- Conducts 32 A from a fuse clip to the load cable's lug, in each of four poles of a switch box.
- Datum: the clip's centre; the conductor runs upwards from it.
- Clip: flat base, 12 mm high and 10.7 mm wide, held by a 4 mm rivet through its centre.
- Lug: for 6 mm² cable, 11 mm wide, with a 6.4 mm hole centred 17.5 mm up. It lies on the same face as the clip and is tightened with an M6 nut from that side only.
- A moulded wall between fuse and cable, 7.5 to 10 mm up, is crossed by the conductor.
- Housing groove: 2.5 mm wide and 20 mm deep, from 6.8 mm below to 25.8 mm above the datum. Clip and lug are centred in its depth. The next housing closes it.
- Tightening the nut must not turn the conductor.
- Indoors and dry; 12,000 a year.

Clip and lug face the same way, so a flat bar can join them and needs no bend. I blank it from 2 mm ETP copper, pierce both holes in the same stroke and silver plate it. Running it through the wall in one piece avoids a joint between the two bays.

The outline is 20 × 32 mm. It fills the groove's depth and leaves 0.6 mm of play along its length, so the housing takes the nut's torque and the closed groove keeps the bar in without screws.

A 4.1 mm hole takes the clip's rivet. The 6 mm hole takes a pressed-in M6 stud, so the fitter tightens the nut without holding anything behind.

The narrowest section is at the stud: (20 − 6) × 2 = 28 mm². At 32 A that is 1.1 A/mm². Corners are rounded by 1 mm.

The model, in CadQuery:

```python
"""Terminal link. Y runs upwards from 7.5 mm below the clip's centre; z = 0 is the face that takes clip and lug."""

import cadquery as cq

SIDES = (-1, 1)
RIVET_HOLE = 4.1
COPPER = 2
HALF = 40
WALL = 2.5
FUSE_ROOM = 52.5
CLIP_SPAN = 37.5
FUSE_MID = WALL - HALF + FUSE_ROOM / 2
CLIPS = [FUSE_MID + s * CLIP_SPAN / 2 for s in SIDES]
LINK_W = 20
LINK_ENDS = (1, 33)
TERMINAL = 25

result = (
    cq.Workplane("XY", origin=(0, LINK_ENDS[0], -COPPER))
    .box(LINK_W, LINK_ENDS[1] - LINK_ENDS[0], COPPER, centered=(True, False, False))
    .edges("|Z")
    .fillet(1)
    .faces(">Z")
    .workplane(origin=(0, 0, 0))
    .moveTo(0, CLIPS[1])
    .hole(RIVET_HOLE)
    .moveTo(0, TERMINAL)
    .hole(6)
)
```
